- Drives the input shaft of a robot's base gear from a toothed belt.
- Belt: 5M profile, 5 mm pitch, 10 mm wide. The motor's pulley has 32 teeth and rims that guide the belt; this one must turn 1.25 times slower.
- Shaft: hollow, 45 mm outside and 36 inside. Its end face has six M3 threads, 7 deep, on a 40.5 mm circle.
- A fixed cable tube, 29 mm outside, passes through the middle and must not be touched.
- Peak torque 9 N m in both directions, 3,850 rpm.
- Grease and fine dust about; 1,000 a year.

A ratio of 1.25 on 32 teeth gives 40 teeth, and a tip diameter of 62.5 mm. The pulley is turned from 6061 bar, which keeps the inertia on the fast shaft low, and the grooves are milled.

The 32 mm bore leaves 1.5 mm all round the fixed tube. A recess 45 mm wide and 2 deep centres the pulley on the outside of the shaft. Six M3 x 20 screws then pass through 14 mm of aluminium and 6 mm into the shaft. No keyway would fit in a shaft wall of 4.5 mm. At 9 N m each screw's share is 9 / (6 × 0.02025) = 74 N, which friction under the clamped face carries.

The teeth are 11 mm long for the 10 mm belt. Behind them 5 mm stay solid, round the recess. The pulley needs no rims, as the motor's pulley guides the belt.

The part in CadQuery (millimetres):

```python
"""J1 gear pulley."""

import math
import cadquery as cq


def cos(angle):
    return math.cos(math.radians(angle))


def sin(angle):
    return math.sin(math.radians(angle))


def polar(radius, angle):
    return (radius * cos(angle), radius * sin(angle))


LEAD = 0.5
HOLLOW, SHAFT = 36, 45
BELT_PITCH = 5
PITCH_LINE = 0.57
GROOVE, GROOVE_DEEP, GROOVE_TIP = 3.2, 2.2, 0.5  # 5M groove: width of its round bottom, depth, radius at the tips
TEETH, BORE, FACE, BACK = 40, 32, 11, 5
STUB_SEAT = 2  # hollow pulleys sit this deep on their shaft

r = round(TEETH * BELT_PITCH / math.tau - PITCH_LINE, 2)
long, bore, stub = FACE + BACK, BORE / 2, SHAFT / 2

# z runs from the end that seats on the shaft to the free end of the teeth.
wheel = (
    cq.Workplane("XZ")
    .polyline([
        (bore, STUB_SEAT),
        (stub, STUB_SEAT),
        (stub, LEAD),
        (stub + LEAD, 0),
        (r - LEAD, 0),
        (r, LEAD),
        (r, long - LEAD),
        (r - LEAD, long),
        (bore, long),
    ])
    .close()
    .revolve(360, (0, 0, 0), (0, 1, 0))
)

# The groove on +x: a tip radius, the round bottom, and the other tip radius.
bottom, reach, apart = cq.Vector(r - GROOVE_DEEP + GROOVE / 2, 0), r - GROOVE_TIP, GROOVE / 2 + GROOVE_TIP
tip = cq.Vector(*polar(reach, math.degrees(math.acos((reach ** 2 + bottom.x ** 2 - apart ** 2) / (2 * reach * bottom.x)))))
land, flank = tip * (r / reach), tip + (bottom - tip) * (GROOVE_TIP / apart)
middle = tip + (land + flank - tip * 2).normalized() * GROOVE_TIP
gap = (
    cq.Workplane("XY", origin=(0, 0, BACK))
    .moveTo(land.x, land.y)
    .threePointArc((middle.x, middle.y), (flank.x, flank.y))
    .threePointArc((r - GROOVE_DEEP, 0), (flank.x, -flank.y))
    .threePointArc((middle.x, -middle.y), (land.x, -land.y))
    .lineTo(land.x + 1, -land.y)
    .lineTo(land.x + 1, land.y)
    .close()
    .extrude(FACE)
    .val()
)
gaps = cq.Workplane("XY").polarArray(0, 0, 360, TEETH).eachpoint(lambda place: gap.moved(place))
wheel = wheel.cut(gaps)

# shaft screws
result = (
    wheel.faces(">Z")
    .workplane(origin=(0, 0, 0))
    .polarArray((HOLLOW + SHAFT) / 4, 0, 360, 6)
    .hole(3.2)
)
```
